The pull handle of a power module is mounted on a thin front panel that would bend. Design the piece behind the fan that leads the pull into the lid. Datum: the fan's axis and its rear face.

- Two M3 screws come forward from behind this piece, through the fan's corners to the handle. They sit 16 mm to each side and 16 mm above the axis. Together they pull forward with 150 N.
- The lid's underside is 18.52 mm above the axis. Over the heads of the two handle screws it is notched, 5 mm wide and to 3.8 mm behind the fan. It has countersunk M3 holes 7 mm to each side, 5.8 mm behind the fan. They are screwed from above, with no access below.
- The fan's opening is 37.2 mm across and should stay as free as possible.
- An insulating film under the lid begins 10.7 mm behind the fan.

20,000 a year, in warm dry air.

An angle does this job: a plate across the fan's top corners and a lip under the lid. It is stamped from 1.21 mm galvanised steel.

The plate is 39 mm wide, with a 3.2 mm hole for each handle screw. A 30 mm arch round the fan's axis keeps most of the opening free. The lip is 23 mm wide and 10 mm deep, so it ends before the film. Two collars drawn down from it give the lid screws their M3 threads.

The weak place is beside the lip, where the bend relief leaves 5.5 mm of height. With 75 N at a 4.5 mm lever, 338 / (5.5 x 1.21² / 6) gives about 250 MPa. That is close to yield for this forming steel. The fan's frame lies in the same clamp and should take part of the load, but a pull test has to confirm it.

CAD program (CadQuery, mm):

```python
"""Handle tie.

Origin: the module's front lower left corner, with y to the rear and z up.
The fan's axis is at x = 55, z = 20.76, and its rear face at y = 20.76.
"""

import cadquery as cq

THIN = 0.76
BEND, RELIEF = 0.8, 1  # inside radius in thicknesses; width of a bend relief
COLLAR = {"tap": 3, "h": 0.8}  # with the sheet's own thickness, four threads
MODULE_H = 40.8
LID_TOP = MODULE_H - THIN
FAN_X = (55, 96)
FAN_S = 40
FAN_D = 20
FAN_P = 32
FAN_Z = THIN + FAN_S / 2
FAN_HOLES = [(x + u * FAN_P / 2, FAN_Z + v * FAN_P / 2) for x in FAN_X for v in (1, -1) for u in (-1, 1)]
POSTS = FAN_HOLES[:2]
TIE_T, TIE_Z, TIE_LIP, TIE_SCREWS, TIE_ARCH = 1.21, 31, (23, 10), (-7, 7), 30  # leads the handle's pull into the lid

back = THIN + FAN_D
top = LID_TOP - THIN
width, leg = TIE_LIP
outer = (BEND + 1) * TIE_T

# Upright sheet
tie = cq.Workplane("XY", origin=(POSTS[0][0] - 3.5, back, TIE_Z)).box(
    POSTS[1][0] - POSTS[0][0] + 7, TIE_T, top - TIE_Z, centered=False
)

# Folded flange, with a relief at each end
relief = cq.Workplane("XY", origin=(FAN_X[0], back, top - (BEND + 1.5) * TIE_T)).box(
    width + 2 * RELIEF, TIE_T, (BEND + 1.5) * TIE_T, centered=(True, False, False)
)
flange = (
    cq.Workplane("YZ", origin=(FAN_X[0], 0, 0))
    .moveTo(back, top - 3 * TIE_T)
    .lineTo(back, top - outer)
    .tangentArcPoint((back + outer, top), relative=False)
    .lineTo(back + leg, top)
    .lineTo(back + leg, top - TIE_T)
    .lineTo(back + outer, top - TIE_T)
    .tangentArcPoint((back + TIE_T, top - outer), relative=False)
    .lineTo(back + TIE_T, top - 3 * TIE_T)
    .close()
    .extrude(width / 2, both=True)
)
tie = tie.cut(relief).union(flange)

# Post holes and the arch around the fan
sheet = cq.Workplane("XZ", origin=(0, back, 0))
tie = tie.cut(sheet.pushPoints(POSTS).circle(3.2 / 2).extrude(-TIE_T))
tie = tie.cut(sheet.center(FAN_X[0], FAN_Z).circle(TIE_ARCH / 2).extrude(-TIE_T))

# The tapped collars that the lid's screws enter
screws = [(FAN_X[0] + x, back + 5.8) for x in TIE_SCREWS]
collars = (
    cq.Workplane("XY", origin=(0, 0, top - TIE_T))
    .pushPoints(screws)
    .circle((COLLAR["tap"] + TIE_T) / 2)
    .extrude(-COLLAR["h"])
)
taps = (
    cq.Workplane("XY", origin=(0, 0, top - TIE_T))
    .pushPoints(screws)
    .circle(COLLAR["tap"] / 2)
    .extrude(TIE_T + COLLAR["h"], both=True)
)
tie = tie.union(collars).cut(taps)

result = tie
```
